- Design the inboard cover of a hub-motor wheel. It turns with the wheel round a fixed axle and holds the inner bearing and the shaft seal.
- z runs outward from the wheel's inboard face.
- Bearing 6002 (15 x 32 x 9 mm), z = 3 to 12; its outer ring turns.
- Lip seal 15 x 26 x 7 mm, inboard of the bearing.
- Wheel barrel: bore 89 mm, end face at z = 6, six M3 threads on a radius of 50.
- A tyre ring round the cover has a bore of 116 mm.
- The fixed suspension arm's face lies at z = -8. Inside, fixed motor parts begin at z = 13.
- Load: about 1,100 N across the bearing and 1 kN along it when the tread takes a 1 kN side knock.
- Grease and a warm motor inside, splashes outside.
- 800 a year.

Bearing, seal and barrel must share one axis, so the cover is a turned piece in 6061, with all its seats cut on the lathe.

The bearing's seat runs from z = 3 to 12 and ends on a shoulder. It is 31.98 mm across: the outer ring turns under load and would creep in a loose seat. Aluminium grows more than the ring when warm, so retaining compound backs up the press fit.

The seal's 26 mm bore lies beyond the shoulder, in a boss that reaches z = -5. That leaves 3 mm to the arm. The plate between is 8 mm thick, which carries both loads stiffly out to the rim.

A spigot of 88.92 mm, 3 mm long, centres the cover in the barrel. The joint is closed with flange sealant against grease and splashes, as the flange covers only about 1 mm of the barrel's end face between the screws. The flange is 3 mm thick and milled back to six ears round the screws; they reach a radius of 54.5, clear of the tyre ring. Powder coat covers the outside, with the seats masked.

CAD program (build123d, mm):

```python
"""Motor cover."""

from math import dist, hypot
from build123d import *

CLEAR = {3: 3.4, 4: 4.5, 5: 5.5}  # clearance holes by thread
SHELL_BORE = 44.5
COVER_R, COVER_SCREW_R, COVER_SCREWS, COVER_PHASE, EAR_R = 45.5, 50, 6, 30, 4.5
SHELL_Z = (6, 76)
INNER_BEARING_Z = 3
SEAL_Z = -5
HUB_GRIP = 0.011


def polygon(points, radius=0):
    face = Face(Wire.make_polygon([Vector(*p) for p in points]))
    face = face if face.normal_at().Z > -0.5 else -face
    return face.fillet_2d(radius, face.vertices()) if radius else face


def chamfered(points):
    """A profile of (radius, z) corners; a third number chamfers that corner."""
    out = []
    for before, (r, z, *size), after in zip([points[-1], *points], points, [*points[1:], points[0]]):
        for other in (before, after) if size else ():
            part = size[0] / dist((r, z), other[:2])
            out.append((r + (other[0] - r) * part, z + (other[1] - z) * part))
        if not size:
            out.append((r, z))
    return out


def section(points):
    """The half section of a turned piece, to be revolved about z."""
    return Plane.XZ * polygon(chamfered(points))


COVER_Z = SHELL_Z[0] - 3
MOTOR_COVER = [(13, SEAL_Z, 0.6), (17.5, SEAL_Z, 1), (17.5, 0), (20, 1), (COVER_R - 2, 1), (COVER_R, COVER_Z), (COVER_SCREW_R + EAR_R + 0.5, COVER_Z),
               (COVER_SCREW_R + EAR_R + 0.5, SHELL_Z[0]),
               (SHELL_BORE - 0.04, SHELL_Z[0]), (SHELL_BORE - 0.04, 9, 0.5), (20, 9), (20, INNER_BEARING_Z + 9, 0.4), (16 - HUB_GRIP, INNER_BEARING_Z + 9, 0.5),
               (16 - HUB_GRIP, INNER_BEARING_Z), (13, INNER_BEARING_Z)]


def cover_outline():
    with BuildSketch() as outline:
        Circle(COVER_R + 0.5)
        with PolarLocations(COVER_SCREW_R - 4, COVER_SCREWS, COVER_PHASE):
            SlotCenterToCenter(8, 2 * EAR_R)
        fillet([v for v in outline.vertices() if abs(hypot(v.X, v.Y) - COVER_R - 0.5) < 0.01 and abs(v.Y) > 0.01], 3.5)
    return outline.sketch


with BuildPart() as cover:
    revolve(section(MOTOR_COVER), Axis.Z)
    extrude(cover_outline(), 20, both=True, mode=Mode.INTERSECT)
    with PolarLocations(COVER_SCREW_R, COVER_SCREWS, COVER_PHASE):
        Hole(CLEAR[3] / 2)

result = cover.part
```
